The sensor head of an outdoor robot, about 10 kg with its camera, drops over a low collar on the body's aluminium roof. Design the collar's rear part. Seen from above and measured from the head's centre, the head's inner faces run straight across 138 mm behind it, then at 45° from 137 mm to 179 mm out on each side. The collar's front part meets yours at the ends of these 45° faces. Head and body are separate weldments and need 2 mm of play all round. The roof rises 9.4° toward the rear. Two M4 screws come through the head's rear wall, 122 mm to each side and 13 mm above the roof. They enter press-in adjusting nuts with a 9 mm shank and a 12 mm body. Rain runs down the roof; 100 a year.

Three flats with two 45° bends follow the head's rear. I fold them from 2 mm 5052 sheet and weld the strip to the roof, where it is also a dam against water that gets under the head.

The outer faces lie 2 mm inside the head's walls. That play lets two welded boxes go together without force, and the adjusting nuts bridge it at the screws instead of pulling the walls in.

The collar is about 24 mm high. With the screws 13 mm above the roof, the 12 mm nut bodies have some 4 mm of sheet above them and clear the weld below. The lower edge is cut to the roof's slope, so the weld gap stays even along the 45° flats. The 9 mm holes are laser-cut small and reamed, because a press-in nut needs a truer hole than a laser leaves. They are masked for powder coating.

The part in OpenSCAD (millimetres):

```openscad
// Collar back. x and y run from the head's centre, y toward the rear; z runs up from the ground.

$fn = 96;
eps = 0.01;

SIDES = [-1, 1]; // right and left in x
SHEET = 2; // skin thickness
SEAM = 0.1; // how far a free edge stands back from a seam
SHELL_LINE = [[-498, 510], [-199, 1025], [115, 1077], [498, 510]]; // front crease, brow, nape, rear crease
HEAD_Y = -46;
HEAD = [179, 138];
HEAD_CHAMFER = 42;
// the head laps over a collar on the roof, with the play that two weldments need
COLLAR = 24;
COLLAR_PLAY = 2;
HEAD_SCREW_X = 122;
HEAD_SCREW_RISE = 13;
COLLAR_NUT = 9; // hole of the adjusting nuts that bridge this play at the screws

ROOF_SLOPE = (SHELL_LINE[2][1] - SHELL_LINE[1][1]) / (SHELL_LINE[2][0] - SHELL_LINE[1][0]);

function roof_height(y) =
    SHELL_LINE[1][1] + (y + HEAD_Y - SHELL_LINE[1][0]) * ROOF_SLOPE + SHEET * norm([1, ROOF_SLOPE]);

// inner corners of the collar at +x: the free end, then the bend
gap = SHEET + COLLAR_PLAY;
corners = [
    [HEAD[0] - gap, HEAD[1] - HEAD_CHAMFER - gap * tan(22.5)],
    [HEAD[0] - HEAD_CHAMFER - gap * tan(22.5), HEAD[1] - gap]
];
uphill = SHEET;

function bottom(y) = roof_height(y + uphill);
function top(y) = roof_height(y) + COLLAR;

bend_radius = SHEET; // inside
bend_back = bend_radius * tan(22.5); // from the corner to the start of the bend
side_length = norm(corners[1] - corners[0]) - bend_back;
side_seam = SEAM * norm([1, ROOF_SLOPE * sin(45)]); // upright measure of the seam along a sloping edge

// edges of a side wall at a distance u from its free corner
function side_y(u) = corners[0][1] + u * sin(45);
function side_bottom(u) = bottom(side_y(u)) + side_seam;
function side_top(u) = top(side_y(u)) - side_seam;

rear_bottom = bottom(corners[1][1]) + SEAM;
rear_top = top(corners[1][1]) - SEAM;
rear_x = corners[1][0] - bend_back;

module rear_wall() {
    translate([-rear_x - eps, corners[1][1], rear_bottom])
        cube([2 * (rear_x + eps), SHEET, rear_top - rear_bottom]);
}

module side_wall() {
    end = side_length + eps;
    translate([corners[0][0], corners[0][1], 0])
        rotate([90, 0, 135])
            linear_extrude(SHEET)
                polygon([
                    [SEAM, side_bottom(SEAM)],
                    [end, side_bottom(end)],
                    [end, side_top(end)],
                    [SEAM, side_top(SEAM)]
                ]);
}

// the bend spans only the height that both walls share
module bend() {
    translate([rear_x, corners[1][1] - bend_radius, rear_bottom])
        rotate([0, 0, 45])
            rotate_extrude(angle = 45)
                translate([bend_radius, 0])
                    square([SHEET, side_top(side_length) - rear_bottom]);
}

difference() {
    union() {
        rear_wall();
        for (s = SIDES)
            mirror([s < 0 ? 1 : 0, 0, 0]) {
                side_wall();
                bend();
            }
    }
    for (s = SIDES)
        translate([s * HEAD_SCREW_X, corners[1][1] - eps, round(roof_height(HEAD[1]) + HEAD_SCREW_RISE)])
            rotate([-90, 0, 0])
                cylinder(d = COLLAR_NUT, h = 2 * SHEET + COLLAR_PLAY + eps); // reamed
}
```
